- Two per helicopter, 40 a year.
- Job: carries the ball joint through which a control link turns a main rotor blade about its pitch axis.
- Datum: distances along the blade's pitch axis, outward from the hub's teeter axis. The part runs parallel to the pitch axis, 92 mm beside it.
- Pitch lever: 16 mm thick aluminium plate, inboard face at 114, with a hole for the part at 92 mm from the pitch axis.
- Ball joint: centre at 14, 12 mm wide over its spacers, with a 6 mm hole along the part. The link must be free to tilt.
- The hub and its bolt reach 70 mm to the side of the pitch axis.
- Load: up to 400 N up or down at the ball, varying once a turn at 608 rpm.
- Rain and dust.

The ball sits 100 mm inboard of the lever, so the post is a cantilever: 400 N makes 40 Nm at its foot. The load changes ten times a second, so I want steel and a firm seat.

It is turned from 42CrMo4, which rusts in rain, so it is zinc-plated, and baked straight afterwards to drive out the hydrogen that could make it brittle. A 22 mm shoulder clamps against the lever, and a short neck and an M12 thread fill the lever's 16 mm thickness. The tight shoulder takes the bending. If it came loose, the 9.4 mm neck behind it would see about 490 MPa, so the thread has to be locked.

From the shoulder the post tapers to 16 mm and then to 9 mm at the ball. Bending falls toward that end, and the slim tip lets the link tilt. An M6 thread, 15 mm deep, takes the ball's screw. Two flats 19 mm apart give a spanner its grip. At 40 a year, turning from bar costs less than any shaped blank.

The model, in OpenSCAD:

```openscad
// Horn post.

$fn = 96;
eps = 0.01;

ROD_X = 14;
BALL = 12;
FACE = 108;
LEVER = 16;
THREAD = 6;
PITCH = 1;
FLATS = 19;  // across the flats
EDGE = 0.5;

start = ROD_X + BALL / 2;
mouth = FACE + 6;  // the grip's mouth
end = mouth + LEVER;

// The half section, from (diameter, z); only the edges that enter a fit are chamfered.
module section() {
    polygon([for (p = [
        [0, start],
        [9, start],
        [16, start + 14],
        [22, mouth - 12],
        [22, mouth],
        [9.4, mouth],
        [9.4, mouth + 3],
        [12 - 2 * EDGE, mouth + 3],
        [12, mouth + 3 + EDGE],
        [12, end - EDGE],
        [12 - 2 * EDGE, end],
        [0, end]
    ]) [p[0] / 2, p[1]]]);
}

module drill(d, depth) {
    translate([0, 0, -eps])
        cylinder(d = d, h = depth + eps);
}

// A blind thread, drilled two pitches deeper.
module tap(d, pitch, depth) {
    drill(d, depth);
    drill(d - pitch, depth + 2 * pitch);
}

difference() {
    rotate_extrude() section();

    translate([0, 0, start]) tap(THREAD, PITCH, 15);

    for (side = [0, 1])
        mirror([side, 0, 0])
            translate([FLATS / 2, -20, start - eps])
                cube([20 - FLATS / 2, 40, mouth - start + 2 * eps]);
}
```
